Needed 200,000 times a year, this lid closes a toy quadcopter's battery case for good and carries the 7.6 g pouch cell on its underside. The case offers a seat 21.7 mm wide, 36.5 long and 1.05 deep, with a ledge 0.35 mm wide along its sides and rear for an ultrasonic weld, and nothing may stand above it; distances count from the seat's front edge. A charging board 0.8 mm thick lies directly below, with 1.2 mm holes at x = ±9, 1.45 mm back, and its rear edge 8 mm back, and the cell begins 0.9 mm behind that. Spring contacts 2.5 mm wide slide in from the front at x = ±5.5 and touch the board 4 mm back, and a charging plug pushes the board rearward with up to 35 N, which must not reach the cell.

The lid has to weld to an ABS case, so it is ABS too, a flat plate 1.05 mm thick that fills the seat with 0.05 mm a side. A plain plate would lie on the ledge with a flat strip 0.3 mm wide, which spreads the weld's energy and melts unevenly. So three pointed beads, 0.25 mm wide and 0.2 high, run along the underside's sides and rear, on the outer 0.3 mm that rests on the ledge, where they clear the board and the cell. They stop short of the rounded corners. Each millimetre of bead gives 0.025 mm³ of melt, and the gap beside the plate has room for 0.05, so the plate can sink until it is flush.

Two lanes, 3.8 mm wide and open at the front, let the contacts reach the board with 0.65 mm to spare on each side. They end 7.5 mm back, where the springs have risen clear of the plate.

A rib 16 mm wide, 0.8 thick and 0.8 deep hangs in the gap between board and cell. It stops the board when a plug is pushed in. At 35 N, with the load half way down, it bends with 14 N·mm on a modulus of 1.7 mm³, which is about 8 MPa and safe for ABS.

Two tapered pegs, 1 mm across, drop into the board's holes and place it. The rest of the underside is plain, so the cell can be stuck on flat. Pegs, rib and beads point the same way, and the mould needs no slides.

The model, in CadQuery:

```python
"""Battery lid. The seat's front edge lies at y = -14.65 and its floor at z = 10.95; +Y points to the rear."""

import cadquery as cq

DRAFT = 1.0
PACK_W = 23.7
PACK_TOP = 12
PACK_FRONT = -15.7
PACK_REAR = 22.9
PACK_WALL = 1.05
PACK_RIM = 1
LID_Z = PACK_TOP - PACK_WALL
CELL_Y = -5.7
CHARGER_REAR = -6.6
CHARGER_NECK = 16
CHARGER_T = 0.8
CHARGER_Z = LID_Z - CHARGER_T
CHARGER_PEGS, CHARGER_PEG_D = [(-9, -13.2), (9, -13.2)], 1.2
CONTACT_X = 5.5
CONTACT_W = 2.5
BEAD_W, BEAD_H, BEAD_END = 0.25, 0.2, 0.4  # the beads end short of the corners
BEAD_INSET = PACK_RIM + 0.2  # the middle of the strip that rests on the case's ledge


def pack_layer(inset, front, z0, z1):
    """The module's outline drawn in at the sides and the rear, from z0 up to z1."""
    return (
        cq.Workplane("XY", origin=(0, front, z0))
        .rect(PACK_W - 2 * inset, PACK_REAR - inset - front, centered=(True, False))
        .extrude(z1 - z0)
        .edges("|Z and >Y")
        .fillet(max(1.6 - inset, 0.4))
    )


def make_battery_lid():
    lid = pack_layer(PACK_RIM + 0.05, PACK_FRONT + PACK_WALL + 0.05, LID_Z, PACK_TOP)
    floor = cq.Workplane("XY", origin=(0, 0, LID_Z))

    # lanes for the two contacts
    lanes = (
        floor.pushPoints([(-CONTACT_X, PACK_FRONT), (CONTACT_X, PACK_FRONT)])
        .rect(CONTACT_W + 1.3, 2 * (CHARGER_REAR - 0.5 - PACK_FRONT))
        .extrude(PACK_WALL)
        .edges("|Z")
        .fillet(0.5)
    )
    lid = lid.cut(lanes)

    pegs = (
        floor.pushPoints(CHARGER_PEGS)
        .circle((CHARGER_PEG_D - 0.2) / 2)
        .extrude(CHARGER_Z - 0.2 - LID_Z, taper=2)
    )
    lid = lid.union(pegs)

    # the rib takes the charging plug's push, and keeps the board off the pouch
    rib = (
        floor.center(0, (CHARGER_REAR + CELL_Y) / 2)
        .rect(CHARGER_NECK, CELL_Y - CHARGER_REAR - 0.1)
        .extrude(-CHARGER_T, taper=DRAFT)
    )
    lid = lid.union(rib)

    # Pointed beads along the sides and the rear, which melt in the ultrasonic weld
    side, rear = PACK_W / 2 - BEAD_INSET, PACK_REAR - BEAD_INSET
    bead = [(-BEAD_W / 2, LID_Z), (0, LID_Z - BEAD_H), (BEAD_W / 2, LID_Z)]
    for x in (-side, side):
        lid = lid.union(
            cq.Workplane("XZ", origin=(x, rear - BEAD_END, 0))
            .polyline(bead)
            .close()
            .extrude(rear - PACK_FRONT - PACK_WALL - 2 * BEAD_END)
        )
    return lid.union(
        cq.Workplane("YZ", origin=(0, rear, 0))
        .polyline(bead)
        .close()
        .extrude(side - BEAD_END, both=True)
    )


result = make_battery_lid()
```
